A wheeled indoor robot has a bottom plate that hangs under two caster plates. This part is the distance piece between them; eight share the work.

- Datum: top face of the bottom plate, z = 0. The plate is 4 mm thick, and an M6 x 16 screw comes up through its 6.6 mm hole.
- The caster plate's underside lies at z = 62. An M6 stud reaches 9 mm down through its 6.6 mm hole, on the same axis.
- Load on each: 25 N of pull from battery and plate, and 30 N sideways when both drive wheels push with their peak of 242 N.
- A spanner must be able to hold it during assembly.
- Wheels and casters leave a radius of 20 mm free round the axis.
- Dry indoor air. 3200 a year.

Both ends receive a male M6 thread, and a spanner has to hold the piece, so hexagon bar already has the right outside. I saw it to length, face it to 62 mm and thread both ends.

Aluminium 6061-T6 is strong enough. Taken as a plain cantilever, 30 N x 62 mm = 1.9 N m gives about 7 MPa in a 14 mm hexagon with a 6 mm bore. The 14 mm across flats leave 4 mm of wall round the thread and a broad face against each plate.

Each thread is 15 mm deep in a hole drilled to 20 mm. The screw enters 12 mm and the stud 9 mm, so neither reaches the end of its thread. Both ends are alike, so the piece can't be fitted upside down. A small lead-in starts the screws.

The part in CadQuery (millimetres):

```python
"""Lower standoff."""

import math
import cadquery as cq

TAP_DRILL = {3: 2.5, 4: 3.3, 6: 5.0, 8: 6.8}
LEAD_IN = 0.5
DRILL_POINT = 118
BOTTOM_Z = 34
BOTTOM_T = 4
BOTTOM_TOP = BOTTOM_Z + BOTTOM_T
CASTER_H = 100
STANDOFF_AF = 14
TAPPED = {4: (12, 16), 6: (15, 20), 8: (18, 24)}  # thread size: depth of the thread, depth of the drilled hole


def tapped_hole(d):
    """A blind thread with its lead-in and its tap drill, down from z = 0."""
    thread, depth = TAPPED[d]
    r, drill_r = d / 2, TAP_DRILL[d] / 2
    point = drill_r / math.tan(math.radians(DRILL_POINT / 2))
    return (
        cq.Workplane("XZ")
        .polyline([
            (0, 0),
            (r + LEAD_IN, 0),
            (r, -LEAD_IN),
            (r, -thread),
            (drill_r, -thread),
            (drill_r, -depth),
            (0, -depth - point),
        ])
        .close()
        .revolve(360, (0, 0), (0, 1))
    )


length = CASTER_H - BOTTOM_TOP
hole = tapped_hole(6)

result = (
    cq.Workplane("XY")
    .polygon(6, STANDOFF_AF / math.cos(math.pi / 6))
    .extrude(length)
    .cut(hole.translate((0, 0, length)))
    .cut(hole.rotate((0, 0, 0), (1, 0, 0), 180))
)
```
